A spring-mounted ball bearing at the foot of a 60,000 rpm shaft needs a part that clamps its support and limits its travel. Zero is the underside of the support's rim, 27.8 to 34 across, which you clamp upward. The housing round it is threaded M36 x 1, from 2 above zero to 6 below. Inside the rim hangs the sprung hub, 19.4 to 23.9 across, level with the bearing's 19 mm outer ring; both stand 0.15 above zero and must be stopped there when a shock pushes them down. A rubber ring, 20 bore and 1.5 cord, must press on the hub to damp it. A spinning cone, up to 11.5 across, passes through the middle. Oil drains down from slots near 25 diameter to a felt whose cup ends 6.3 below zero. It is removed at bearing changes. Make 2,000 a year.

Since this comes out at every bearing change and threads into the housing, it is a turned ring in 304 stainless. It is threaded M36 x 1 over its full 6 mm, which stops 0.3 short of the oil cup.

Its flat top clamps the support's rim. The same face reaches in under the bearing's outer ring, which lands on it after 0.15 mm and stops the hub with it. The bore is 16.5: small enough to catch the 19 mm outer ring, and 2.5 mm clear of the spinning cone.

A groove in the top, 2 wide and 1.1 deep on a 21.5 mm circle, holds the rubber ring under the hub. With the 0.15 gap, the 1.5 cord has 1.25 mm of room, so it is always lightly squeezed.

Four 3 mm through holes on a 28 mm circle take a pin spanner. They also open beside the support's slots, so the oil drains through them.

The part in FreeCAD (millimetres):

```python
"""Retaining nut. Z = 0 is its underside; the brief's zero, where its top clamps the support's rim, is at Z = 6."""

import math
import FreeCAD as App
import Part
from FreeCAD import Vector

RACE_STOP_R, RETAINER_THREAD, RETAINER_H, RETAINER_PIN_R = 8.25, 36, 6, 14
DAMPER_R = 10.75
DAMPER_GROOVE = (1.1, 2)


def polar(r, angle):
    return r * math.cos(math.radians(angle)), r * math.sin(math.radians(angle))


def make_ring(r0, r1, h, z=0):
    base = Vector(0, 0, z)
    return Part.makeCylinder(r1, h, base).cut(Part.makeCylinder(r0, h, base))


RETAINER_PINS, RETAINER_PIN_D, RETAINER_CHAMFER = [polar(RETAINER_PIN_R, 90 * i) for i in range(4)], 3, 0.7

nut = make_ring(RACE_STOP_R, RETAINER_THREAD / 2, RETAINER_H)
rims = [e for e in nut.Edges if isinstance(e.Curve, Part.Circle) and e.Curve.Radius > RACE_STOP_R + 1]
nut = nut.makeChamfer(RETAINER_CHAMFER, rims)
groove = make_ring(DAMPER_R - DAMPER_GROOVE[1] / 2, DAMPER_R + DAMPER_GROOVE[1] / 2, DAMPER_GROOVE[0], RETAINER_H - DAMPER_GROOVE[0])
nut = nut.cut(groove)
for x, y in RETAINER_PINS:
    # for a pin spanner; the oil drains through them
    nut = nut.cut(Part.makeCylinder(RETAINER_PIN_D / 2, RETAINER_H + 2, Vector(x, y, -1)))

result = nut
Part.show(result)
```
